- The fixed foot of a six-axis arm. It stands on a steel table and houses the first axis's drive.
- Datum: that axis, at the table's face; x points forward.
- Table: M12 threads at x ±100, y ±120; 6 mm dowels at y ±128, 8 proud. A hatch below, 130 long and 124 wide, is centred at x 40. Coolant must not get in round the foot.
- Top, at height 196: a gear case 212 square with corners of 68, four M10 screws on a 214 circle at 45°, and 6 mm dowels at (92, 58) and (−92, −58). Its motor, 80 square, hangs at x 57 down to height 30.
- Rear, at x −128: a plate with M4 screws at y ±61, 70 above and below height 103. What it carries inside is 102 wide and 118 high.
- Torques of the end stops: 1,140 N m of twist, 840 N m of bending.
- 40 a year.

A closed housing with a wide foot, a rim and a rear pad suits a sand casting. At 40 a year one pattern and one core pay, where a solid block would mostly become chips. It is A356, milled from both ends and on the rear pad.

The body is 220 square with large corners and an even 7 mm wall. Even as a plain ring 216 across with the rear window cut out, it sees only about 840,000 × 115 / 15 million ≈ 6 MPa in bending, so casting sets the wall.

The foot is 290 by 250 and 20 thick. Its screw seats are sunk to leave 10.5, so washer and low head end flush. At 35 N m a screw pulls about 14.6 kN, or 49 MPa under its washer.

One dowel hole is round. The other is a slot along the line between them, so it only sets the angle. A groove 3 wide and 1.5 deep holds a 2 mm O-ring round the hatch. Bosses under the rim take the M10 threads, and the rear window is 108 by 134.

CAD program (CadQuery, mm):

```python
"""Base."""

import math
import cadquery as cq

PITCH = {3: 0.5, 4: 0.7, 5: 0.8, 6: 1, 8: 1.25, 10: 1.5, 12: 1.75, 16: 2, 20: 1.5, 22: 1, 25: 1.5, 32: 1.5}
CLEARANCE = {3: 3.4, 4: 4.5, 5: 5.5, 6: 6.6, 8: 9, 10: 11, 12: 14}
DRILL_POINT = 140
PLAY = 0.06  # in the second hole of a dowel
STOCK = 2.5  # on the machined faces of castings
DRAFT = 1.2  # degrees

FOOT_LENGTH, FOOT_WIDTH, FOOT_T, FOOT_CORNER = 250, 290, 20, 28
BASE_WIDTH, BASE_CORNER, BASE_HEIGHT, WALL = 220, 72, 196, 7
PAD_X, PAD_WIDTH, PAD_HEIGHT, PAD_STOCK = -128, 140, 186, 5.8  # for the connector plate
BASE_WINDOW = (108, 134, 103)  # width, height, centre
FOOT_SINK = 26
FOOT_FLOOR = 10.5
FOOT_SEAL = (236, 220, 52, -4)
FOOT_GROOVE = (3, 1.5)
FOOT_DOWELS = [(0, y, 0) for y in (-128, 128)]
CASE_DOWELS = [(s * 92, s * 58) for s in (-1, 1)]
DOWEL, DOWEL_DEPTH = (6, 16), 9
DOWEL_SLOT = (DOWEL[0] + 2, DOWEL[0] + PLAY)  # the second dowel under the foot only clocks it
PLATE_PLACE = cq.Plane((PAD_X, 0, BASE_WINDOW[2]), (0, -1, 0), (-1, 0, 0))  # x across, y up
PLATE_T = 6

# Screw places
FOOT_BOLTS = cq.Workplane("XY").rarray(200, 240, 2, 2)
CASE_TOP = cq.Workplane("XY", origin=(0, 0, BASE_HEIGHT))
CASE_BOLTS = CASE_TOP.polarArray(214 / 2, 45, 360, 4)
PLATE_BOLTS = cq.Workplane(PLATE_PLACE).rarray(122, 140, 2, 2)


def oblong(width, height, radius):
    return cq.Sketch().rect(width, height).vertices().fillet(radius)


def prism(section, z0, z1, x=0, draft=0, edge=0):
    """The section drawn from z0 to z1; it narrows by draft, and its far edge is rounded."""
    body = cq.Workplane("XY", origin=(x, 0, z0)).placeSketch(section).extrude(z1 - z0, taper=draft)
    return body.faces(">Z").edges().fillet(edge) if edge else body


def spun(*corners):
    """A half section (radius, z), turned about the z axis."""
    return cq.Workplane("XZ").polyline(corners).close().revolve(360, (0, 0, 0), (0, 1, 0))


def at_each(places, body):
    """Copies of a body at the points of a workplane."""
    return places.eachpoint(lambda loc: body.val().moved(loc), True)


def point_length(d):
    return d / 2 / math.tan(math.radians(DRILL_POINT / 2))


def tapped_hole(d, length, grip):
    """A blind tapped hole, drawn at the major diameter, with the drill's run-out below."""
    pitch = PITCH[d]
    core = d - pitch
    thread = math.ceil(2 * (length - grip + 1.5 * pitch)) / 2
    drilled = thread + math.ceil(3.2 * pitch) / 2
    return spun(
        (0, 0), (d / 2, 0), (d / 2, -thread), (core / 2, -thread), (core / 2, -drilled), (0, -drilled - point_length(core))
    )


def dowel_hole(d, depth):
    """A blind reamed hole below z = 0."""
    core = round(d) - 0.2
    return spun(
        (0, 0), (d / 2, 0), (d / 2, -depth), (core / 2, -depth), (core / 2, -depth - 1), (0, -depth - 1 - point_length(core))
    )


def boss(r):
    """A boss under the rim."""
    section = (
        cq.Sketch()
        .polygon([(0, 5), (r, 5), (r + 0.8, -32), (0, -62), (0, 5)])
        .vertices(">X")
        .fillet(6)
    )
    return cq.Workplane("XZ").placeSketch(section).revolve(360, (0, 0, 0), (0, 1, 0))


def base_skin():
    """The casting's outside, with stock; it is drawn along z from the underside of the foot."""
    foot = prism(oblong(FOOT_LENGTH, FOOT_WIDTH, FOOT_CORNER), -STOCK, FOOT_T, draft=2, edge=5)
    body = prism(oblong(BASE_WIDTH, BASE_WIDTH, BASE_CORNER), FOOT_T - 1, BASE_HEIGHT + STOCK, draft=DRAFT)
    pad = prism(oblong(70, PAD_WIDTH + 8, 8), -STOCK, PAD_HEIGHT, x=PAD_X - PAD_STOCK + 35, draft=DRAFT, edge=3)
    reach = BASE_WIDTH / 2 + 2
    joint = cq.selectors.BoxSelector(
        (-reach, -reach, FOOT_T - 0.1), (reach, reach, FOOT_T + 0.1), boundingbox=True
    )
    return foot.union(body).edges(joint).fillet(8).union(pad)


def base_room():
    inside = BASE_WIDTH - 2 * WALL + 1
    room = prism(oblong(inside, inside, BASE_CORNER - WALL), -STOCK - 1, BASE_HEIGHT + STOCK + 1, draft=DRAFT)
    pocket = prism(oblong(50, BASE_WINDOW[0] + 8, 8), -STOCK - 1, PAD_HEIGHT - 10, x=PAD_X + 10 + 25, draft=1, edge=4)
    window = (
        cq.Workplane(PLATE_PLACE)
        .workplane(offset=-16)
        .placeSketch(oblong(*BASE_WINDOW[:2], 8))
        .extrude(16 + PAD_STOCK + 2)
    )
    return (
        room.union(pocket)
        .union(window)
        .cut(at_each(CASE_BOLTS, boss(13)))  # bosses under the rim
        .cut(at_each(CASE_TOP.pushPoints(CASE_DOWELS), boss(8)))
    )


def foot_seal_path(width=0):
    """The middle of the O-ring under the foot, or an edge of its groove."""
    length, across, corner, _ = FOOT_SEAL
    return oblong(length + width, across + width, corner + width / 2)


# The casting, machined on its underside, its rim and its pad
machined = cq.Workplane("XY", origin=(PAD_X, 0, 0)).box(300, 400, BASE_HEIGHT, centered=(False, True, False))
base = base_skin().cut(base_room()).intersect(machined)

# Foot screws
base = base.cut(FOOT_BOLTS.circle(CLEARANCE[12] / 2).extrude(FOOT_T))
base = base.cut(
    cq.Workplane("XY", origin=(0, 0, FOOT_FLOOR))
    .rarray(200, 240, 2, 2)
    .circle(FOOT_SINK / 2)
    .extrude(FOOT_T + 1 - FOOT_FLOOR)
)

# Dowels
base = base.cut(
    dowel_hole(DOWEL[0] + PLAY, DOWEL_DEPTH).rotate((0, 0, 0), (1, 0, 0), 180).translate(FOOT_DOWELS[0])
)
base = base.cut(cq.Workplane("XY", origin=FOOT_DOWELS[1]).slot2D(*DOWEL_SLOT, 90).extrude(DOWEL_DEPTH))
base = base.cut(at_each(CASE_TOP.pushPoints(CASE_DOWELS), dowel_hole(DOWEL[0], DOWEL[1] / 2)))

# O-ring groove
groove = prism(foot_seal_path(FOOT_GROOVE[0]), 0, FOOT_GROOVE[1], x=FOOT_SEAL[3]).cut(
    prism(foot_seal_path(-FOOT_GROOVE[0]), 0, FOOT_GROOVE[1], x=FOOT_SEAL[3])
)
base = base.cut(groove)

# Gear case and connector plate screws
base = base.cut(at_each(CASE_BOLTS, tapped_hole(10, 25, 7)))
base = base.cut(at_each(PLATE_BOLTS, tapped_hole(4, 14, PLATE_T)))

result = base
```
